Between the two side plates of a compactor's vibrating base, 226 mm apart, a cover is needed to keep soil and stones off an oil-filled tube of 140 mm outside diameter centred at (x, z) = (142, 88) mm, with x forward and z up from a point on the sole's underside near the middle of its flat. It closes down onto the sole, whose upper face runs through (−264, 41), (−178, 10), (176, 10) and (270, 39), and stays below the side plates' top edges, which run through (−264, 95), (97, 174), (187, 174) and (301, 91). The base is welded, heated to 600 °C for stress relief and later washed, and the hollow under the cover must end up dry and shut; the yearly number is 400.

Nothing bears on this cover but stones and its own shaking, so 4 mm S355 plate is enough. It is laser-cut, bent twice on the brake with an inside radius of 8 mm, twice the thickness, and welded all round.

The flat top lies with its underside at 164, 6 mm over the tube, and reaches 45 mm to either side of the tube's centre. From there one long slope runs back to the sole and a steep one runs forward, which passes the tube by about 5 mm.

If the hollow were sealed before the stress relief, its air would go from 293 to 873 K and press with three times its first pressure. So there is one hole in the rear slope, 60 mm up from the end. It lets the hollow breathe, and afterwards takes an Rp1/8 thread for a plug.

The part in OpenSCAD (millimetres):

```openscad
// Housing roof.

$fn = 96;

function polar(start, length, angle) = start + length * [cos(angle), sin(angle)];

SOLE_T = 10;
HEEL_X = -178;
HEEL_L = 92;
HEEL_ANGLE = 20;
TOE_X = 176;
RAMP_L = 98;
RAMP_ANGLE = 17;
HEEL = [HEEL_X, SOLE_T];
TOE = [TOE_X, SOLE_T];
EXCITER_X = 142;
WALL_Y = 125;
WALL_T = 12;
CROWN = 45;
ROOF_Z = 164;
ROOF_T = 4;
ROOF_R = 8;
ROOF_W = 2 * (WALL_Y - WALL_T);
ROOF_LINE = [
    polar(HEEL, HEEL_L - 16, 180 - HEEL_ANGLE),
    [EXCITER_X - CROWN, ROOF_Z],
    [EXCITER_X + CROWN, ROOF_Z],
    polar(TOE, RAMP_L - 16, RAMP_ANGLE)
];
ROOF_VENT_AT = 60;
PLUG_D = 9.73;

function slope(start, end) = atan2(end[1] - start[1], end[0] - start[0]);

// Points of an arc, both ends included
function arc(centre, r, from, to) =
    let (steps = ceil(abs(to - from) * $fn / 360))
    [for (i = [0:steps]) polar(centre, r, from + (to - from) * i / steps)];

// The face of a plate that climbs toward the front at this angle.
module face_at(point, angle) {
    translate([point[0], 0, point[1]])
        rotate([0, -angle, 0])
            children();
}

ROOF_RISE = slope(ROOF_LINE[0], ROOF_LINE[1]);
ROOF_FALL = slope(ROOF_LINE[2], ROOF_LINE[3]);

// Centres of the two bends
REAR_BEND = [EXCITER_X - CROWN + ROOF_R * tan(ROOF_RISE / 2), ROOF_Z - ROOF_R];
FRONT_BEND = [EXCITER_X + CROWN + ROOF_R * tan(ROOF_FALL / 2), ROOF_Z - ROOF_R];
OUTER_R = ROOF_R + ROOF_T;

module roof_profile() {
    polygon(concat(
        // Lower side, from heel to toe
        [ROOF_LINE[0]],
        arc(REAR_BEND, ROOF_R, 90 + ROOF_RISE, 90),
        arc(FRONT_BEND, ROOF_R, 90, 90 + ROOF_FALL),
        [ROOF_LINE[3]],
        // Upper side, back to the heel
        [polar(ROOF_LINE[3], ROOF_T, 90 + ROOF_FALL)],
        arc(FRONT_BEND, OUTER_R, 90 + ROOF_FALL, 90),
        arc(REAR_BEND, OUTER_R, 90, 90 + ROOF_RISE),
        [polar(ROOF_LINE[0], ROOF_T, 90 + ROOF_RISE)]
    ));
}

module roof() {
    difference() {
        rotate([90, 0, 0])
            linear_extrude(height = ROOF_W, center = true)
                roof_profile();

        face_at(polar(ROOF_LINE[0], ROOF_VENT_AT, ROOF_RISE), ROOF_RISE)
            cylinder(d = PLUG_D, h = 4 * ROOF_T, center = true);
    }
}

roof();
```
